Design the rear cover that protects a servo motor's angle sensor and carries its signal socket. Distances run rearward from the joint with the housing; the socket side is +x.

- Rear shield: a spigot 63.9 mm across stands 2.5 past the joint, with an O-ring of 1 mm cord.
- Sensor board: 58 across; its screw heads reach 15.5.
- Housing outline: 79.6 round, with four flats 80 apart. The flats' shoulders, rounded to 4, carry the screws.
- Housing threads: four M3 at x 36, y −20.5 and its quarter turns.
- Heads of four other screws, 5.5 across, stand 2 past the joint at x 36, y 20.5 and its quarter turns. They must stay clear.
- Socket: plate 21 × 13.5, centred at 8, four M2 screws on 16 × 8.5, round pilot 6.5 across and 1.5 long, four 1 mm leads. A rubber gasket 0.5 thick lies under the plate.
- The machine leaves 34 behind the joint.
- Coolant spray, IP65, about 100 °C.
- Yearly need: 20,000.

A sealed, hot cover with a boss on its side suits a die casting in A380, with one slide for the boss. It is turned at the joint, drilled, tapped and painted.

The cup is 68 mm across with walls of about 2.6 mm. Its floor is 2.5 mm thick and leaves 1 mm over the sensor's screw heads, so the cap is only 19 mm long. The mouth is bored to 64 mm, where the O-ring seals.

A rim 7 mm thick reaches out to the four M3 screws. Between them it sweeps round the other heads with a radius of 3.4 mm, which leaves 0.65 mm.

The boss puts the socket's flat face 47 mm from the axis, deep enough for blind M2 threads 4 mm long. Its lead hole starts at 7 mm for the pilot and narrows to 5 mm for a grommet.

CAD program (build123d, mm):

```python
"""Encoder cap. z runs from the back of the cap toward the housing: the joint lies at z = 19, and a distance d behind it at z = 19 - d."""

from math import acos, atan2, cos, degrees, radians, sin, sqrt, tan
from build123d import *

CLEAR = {2: 2.4, 3: 3.4, 4: 4.5, 5: 5.5, 6: 6.6}  # clearance holes
PITCH = {2: 0.4, 3: 0.5, 4: 0.7, 6: 1}
LEAD_IN = 0.5
DRAFT = 1.5
CORE_DRAFT = 3
CUT = Mode.SUBTRACT
CAP_STEP_Z = 12
HOUSING_Z = 19
FRAME = 80
BARREL_D, LOBE_R, SCREW_OFFSET = 79.6, 4, 20.5
SCREW_OUT = FRAME / 2 - LOBE_R
CAP_D, CAP_WALL, CAP_BORE, CAP_REGISTER_Z = 68, 2.5, 64, 16.5
SCOOP_R, SCOOP_BLEND, RIM_EDGE, CAP_EDGE, CAP_BLEND = 3.4, 16, 1.2, 2.5, 1  # the cap's rim sweeps round the tie screws' heads, and all its edges are round
SHIELD_SEAT = 22
SOCKET_THREAD = 4
STOCK = 0.6  # left on castings for machining
ENCODER_D = 58
SIGNAL_SOCKET, SIGNAL_SCREWS, SIGNAL_Z, SIGNAL_X = (21, 13.5), (16, 8.5), 11, 47
SIGNAL_HOLE, SIGNAL_CORE, SIGNAL_DRILL = 7, 13.5, 5


def slope(angle):
    return tan(radians(angle))


def swung(point, angle):
    a = radians(angle)
    return point[0] * cos(a) - point[1] * sin(a), point[0] * sin(a) + point[1] * cos(a)


def corners(across, up, at=(0, 0)):
    return [(at[0] + i * across / 2, at[1] + j * up / 2) for i in (-1, 1) for j in (-1, 1)]


def at_x(x):
    """Sketch plane with y across and z up; positive depths run toward +x."""
    return Plane.YZ.offset(x)


def at_z(z):
    return Plane.XY.offset(z)


def pull(sketch, plane, depth, draft=0, mode=Mode.ADD):
    """Extrudes a flat sketch from a plane, to either side, narrowing by the draft."""
    way = plane.z_dir * (1 if depth > 0 else -1)
    faces = [plane * face for face in sketch.faces()]
    return extrude([face if face.normal_at().dot(way) > 0 else -face for face in faces], abs(depth), taper=draft, mode=mode)


def rounds(plane, places, d, depth, draft=0, mode=Mode.ADD):
    with BuildSketch() as sketch:
        with Locations(*places):
            Circle(d / 2)
    return pull(sketch.sketch, plane, depth, draft, mode)


def pads(plane, places, size, depth, radius=0, draft=0, mode=Mode.ADD):
    with BuildSketch() as sketch:
        with Locations(*places):
            RectangleRounded(*size, radius) if radius else Rectangle(*size)
    return pull(sketch.sketch, plane, depth, draft, mode)


def turned(profile, mode=Mode.ADD):
    """Revolves a profile of (diameter, z) about z."""
    with BuildSketch(Plane.XZ) as sketch:
        Polygon(*[(d / 2, z) for d, z in profile], align=None)
    return revolve(sketch.sketch, Axis.Z, mode=mode)


def drill_depth(size, thread):
    return thread + 1.6 * PITCH[size]


def tapped(plane, places, size, depth):
    """Blind tapped holes with their drilled run-out and point."""
    way, core, deep = (1 if depth > 0 else -1), size - PITCH[size], drill_depth(size, abs(depth))
    hole = turned([(0, 0), (size, 0), (size, depth), (core, depth), (core, way * deep), (0, way * (deep + 0.3 * core))], Mode.PRIVATE)
    add([plane * Pos(*place) * hole for place in places], mode=CUT)


CENTRE = [(0, 0)]
TIE_SCREWS = [swung((SCREW_OUT, SCREW_OFFSET), 90 * k) for k in range(4)]
CAP_SCREWS = [swung((SCREW_OUT, -SCREW_OFFSET), 90 * k) for k in range(4)]


def rim_outline():
    """The housing's outline less every other shoulder: each flat rounds off, dips behind a tie screw's head and sweeps out onto the barrel."""
    barrel, head, flank = BARREL_D / 2, Vector(TIE_SCREWS[0]), SCREW_OFFSET + LOBE_R
    sweep_out, apart = barrel - SCOOP_BLEND, SCOOP_BLEND + SCOOP_R
    turn = degrees(atan2(head.Y, head.X) + acos((sweep_out**2 + head.length**2 - apart**2) / (2 * sweep_out * head.length)))
    sweep_at, root_at = Vector(swung((sweep_out, 0), turn)), Vector(flank + LOBE_R, sqrt((barrel + LOBE_R) ** 2 - (flank + LOBE_R) ** 2))
    with BuildLine() as quarter:
        flat = Line((FRAME / 2, -SCREW_OFFSET), (FRAME / 2, SCREW_OFFSET - SCOOP_R - LOBE_R))
        nose = JernArc(flat @ 1, flat % 1, LOBE_R, 90)
        scoop = TangentArc(nose @ 1, head + (sweep_at - head).normalized() * SCOOP_R, tangent=nose % 1)
        blend = TangentArc(scoop @ 1, swung((barrel, 0), turn), tangent=scoop % 1)
        crown = TangentArc(blend @ 1, root_at.normalized() * barrel, tangent=blend % 1)
        root = TangentArc(crown @ 1, (flank, root_at.Y), tangent=crown % 1)
        side = Line(root @ 1, (flank, SCREW_OUT))
        JernArc(side @ 1, side % 1, LOBE_R, 90)
    with BuildSketch() as outline:
        make_face([edge.rotate(Axis.Z, 90 * k) for k in range(4) for edge in quarter.edges()])
    return outline.sketch


def cap_room():
    with BuildPart() as room:
        rounds(at_z(HOUSING_Z + STOCK), CENTRE, CAP_BORE - STOCK, CAP_WALL - HOUSING_Z - STOCK, 2.5)
        fillet(room.edges().sort_by(Axis.Z)[0], 1.5)
    return room.part


def encoder_cap_casting():
    top, root = HOUSING_Z + STOCK, CAP_D / 2 - 4
    spread = 2 * (SIGNAL_X - root) * slope(DRAFT)
    with BuildPart() as casting:
        pull(rim_outline(), at_z(top), CAP_STEP_Z - top, DRAFT)
        fillet(casting.edges().group_by(Axis.Z)[0], RIM_EDGE)
        rounds(at_z(CAP_STEP_Z), CENTRE, CAP_D, -CAP_STEP_Z, CORE_DRAFT)
        fillet(casting.edges().sort_by(Axis.Z)[0], CAP_EDGE)
        fillet(casting.edges().filter_by(lambda edge: edge.is_closed).sort_by(Axis.Z)[-1], CAP_BLEND)
        pads(at_x(root), [(0, SIGNAL_Z)], [side + spread for side in SIGNAL_SOCKET], SIGNAL_X - root, 2.5, DRAFT)
        fillet(casting.edges(Select.NEW), CAP_BLEND)
        add(cap_room(), mode=CUT)
        rounds(at_x(SIGNAL_X), [(0, SIGNAL_Z)], SIGNAL_HOLE, -SIGNAL_CORE, 2.5, CUT)
    return casting.part


with BuildPart() as cap:
    add(encoder_cap_casting())
    turned([(0, CAP_REGISTER_Z - 0.5), (CAP_BORE, CAP_REGISTER_Z - 0.5), (CAP_BORE, HOUSING_Z - LEAD_IN), (CAP_BORE + 0.6, HOUSING_Z),
            (2 * FRAME, HOUSING_Z), (2 * FRAME, SHIELD_SEAT), (0, SHIELD_SEAT)], CUT)
    rounds(at_z(HOUSING_Z), CAP_SCREWS, CLEAR[3], CAP_STEP_Z - HOUSING_Z, mode=CUT)
    rounds(at_x(SIGNAL_X), [(0, SIGNAL_Z)], SIGNAL_DRILL, ENCODER_D / 2 - SIGNAL_X, mode=CUT)
    tapped(at_x(SIGNAL_X), corners(*SIGNAL_SCREWS, (0, SIGNAL_Z)), 2, -SOCKET_THREAD)

result = cap.part
```
